A plate on the crawler's left flank will carry its serial number and supply data. It lies in a recess of the printed flank, 92.6 mm long, 72.6 mm high and 1 mm deep, with 4 mm corner radii. Taking the recess's centre as datum, M3 inserts sit 42 mm to each side and 31 mm above and below; button-head screws 6 mm long are in stock, with heads 1.65 mm high.

Wheels turn close beside it, so nothing may stand more than 2.5 mm out from the flank. It will be splashed, scraped by rubble and wiped clean of foam. It carries no load. Quantity: 20 a year.

The plate has to stay flat and readable after scraping, so I choose metal over a label: 1.5 mm 5052 sheet. It stands 0.5 mm proud of the flank, and the screw heads end 2.15 mm out, inside the 2.5 mm allowed.

The outline is 92 x 72 mm with 4 mm corners, which leaves 0.3 mm all round for the spread of a printed recess. Four 3.4 mm holes give the screws some play for the inserts' positions.

Outline and holes are cut by laser in one pass, with no tool to pay for. Tumbling takes the burr off edges that a cleaning hand meets. Black anodising resists wear and gives a ground that can be marked.

The part in FreeCAD (millimetres):

```python
"""Rating plate, drawn in its place on the robot, with x along the flank and z up.

The recess's centre lies at x = 0, z = 105 and its floor at y = -117; the flank's outside, at y = -118, faces -y.
"""

import FreeCAD as App
import Part
from FreeCAD import Vector

SIDES = (-1, 1)
CLEARANCE = {3: 3.4}

FLANK_OUT = 118
RATING_W, RATING_H, RATING_T, RATING_Z, RATING_RECESS = 92, 72, 1.5, 105, 1
RATING_SCREWS = [Vector(u * 42, RATING_RECESS - RATING_T - FLANK_OUT, RATING_Z + v * 31) for u in SIDES for v in SIDES]

plate = Part.makeBox(
    RATING_W, RATING_T, RATING_H,
    Vector(-RATING_W / 2, RATING_RECESS - RATING_T - FLANK_OUT, RATING_Z - RATING_H / 2),
)
corners = [e for e in plate.Edges if abs(e.Length - RATING_T) < 1e-6]
plate = plate.makeFillet(4, corners)

holes = [Part.makeCylinder(CLEARANCE[3] / 2, RATING_T + 2, at - Vector(0, 1, 0), Vector(0, 1, 0)) for at in RATING_SCREWS]
plate = plate.cut(holes)

result = plate
Part.show(result)
```
